Where the drive shaft enters a sealed SF6 housing, a screwed-in cartridge carries its seals and front bearing. The housing is cast resin and needs a metal seat for that cartridge, cast into its front wall.

- The wall is 47 mm thick on the shaft's axis, from the mounting face to the gas.
- Cartridge, measured inward from the mounting face: thread M36 × 1.5 from 3 to 16 mm, then a pilot of 31.92 mm diameter to 47 mm. Its 48 mm head seats on the face.
- An O-ring, 40 mm bore and 2 mm cord, seals under the head.
- The shaft must run true to the housing; it swings 60° each way.
- Gas at 0.04 MPa gauge pushes the cartridge out with 0.04 × 1,520 mm² = 61 N. No gas may creep along the resin for the life of the switch.
- Other metal in the resin begins 46 mm from the axis.
- We build 2,000 switches a year.

The cartridge must sit true and tight, so everything it touches is cut in one chucking: a 32 mm pilot bore, the M36 × 1.5 thread and the O-ring's seat. The pilot leaves 0.08 mm of play over the inner 25 mm and does the centring, which a thread does poorly. A relief 4 mm long lets the threading tool run out before it.

The ring's seat is 44 mm in diameter and 1.5 mm deep, which squeezes the 2 mm cord by 25%. An outside diameter of 50 mm leaves a 3 mm wall round that seat and lets the cartridge's 48 mm head bear wholly on brass.

The sleeve is 47 mm long, flush with the wall on both sides. Three outside grooves, 7 mm wide and 3 mm deep, lock it lengthwise in the resin. They also lengthen the path along the bond from 47 to 47 + 3 × 6 = 65 mm. But they are round: on a sleeve with nothing else outside, only the bond would keep it from turning when the cartridge is screwed tight or out, and a bond that breaks lets gas creep along it. So the two lands between the grooves, 15 to 21 and 28 to 34 mm from the mounting face, carry a coarse straight knurl of 1.6 mm pitch, 0.6 mm deep and 50 mm over its crests. Even 100 N·m on the cartridge would shear the resin in its 98 notches, each 1.2 mm wide, with only 100,000 / (98 × 1.2 × 12 × 25) = 2.8 MPa, a small part of what cast resin bears. Along a notch, the four groove walls beside these lands are 0.6 mm lower, which still leaves the bond a path of 65 − 4 × 0.6 = 62.6 mm. The knurl is rolled before the bore is cut, so that its pressure can't spoil the bore. Free-cutting brass turns and threads cleanly and doesn't rust at the open face.

The part in CadQuery (millimetres):

```python
"""Shaft sleeve. Pilot, M36 x 1.5 with its relief, and the seat of an O-ring"""

import cadquery as cq

MID_Y = 351
WALL = 8
TUB_HALF_L = 312
SLEEVE_L = MID_Y - TUB_HALF_L + WALL
SLEEVE_D, SLEEVE_GROOVE, SLEEVE_GROOVES = 50, (44, 7), (15, 28, 41)
KNURL = (98, 0.6)  # notches, at a pitch of 1.6, and their depth
CARTRIDGE_THREAD = (36, 16)
PILOT_D = 32
SLEEVE_THREAD = (CARTRIDGE_THREAD[0], CARTRIDGE_THREAD[1] + 2)
RING_SEAT = 1.5
CARTRIDGE_RING = (40, 2)


def stepped(start, *steps):
    """A turned body along z from start; each step is (diameter, the z at which it ends)."""
    points, z = [(0, start)], start
    for diameter, end in steps:
        points += [(diameter / 2, z), (diameter / 2, end)]
        z = end
    return cq.Workplane("XZ").polyline([*points, (0, z)]).close().revolve(360, (0, 0), (0, 1))


def tube(outside, bore, length):
    return cq.Workplane("XY").circle(outside / 2).circle(bore / 2).extrude(length)


def over_ring(ring):
    """An O-ring's outside diameter, which is that of its seat in a face."""
    bore, cord = ring
    return bore + 2 * cord


def knurl(diameter, length):
    """What a straight knurl takes off a round body: notches of 90 degrees along z."""
    notches, depth = KNURL
    return cq.Workplane("XY").polarArray(diameter / 2, 0, 360, notches).polygon(4, 2 * depth).extrude(length)


def shaft_sleeve_blank():
    blank = cq.Workplane("XY").circle(SLEEVE_D / 2).extrude(-SLEEVE_L)
    for z in SLEEVE_GROOVES:
        blank = blank.cut(tube(2 * SLEEVE_D, *SLEEVE_GROOVE).translate((0, 0, -z)))
    # The knurl keeps the sleeve from turning; it crosses both lands between the grooves and ends inside the outer two
    start = SLEEVE_GROOVE[1] / 2 - SLEEVE_GROOVES[-1]
    return blank.cut(knurl(SLEEVE_D, SLEEVE_GROOVES[-1] - SLEEVE_GROOVES[0]).translate((0, 0, start)))


size, length = SLEEVE_THREAD
result = shaft_sleeve_blank().cut(
    stepped(
        -SLEEVE_L,
        (PILOT_D, -length - 4),
        (size + 0.5, -length),
        (size, -RING_SEAT),
        (over_ring(CARTRIDGE_RING), 0),
    )
)
```
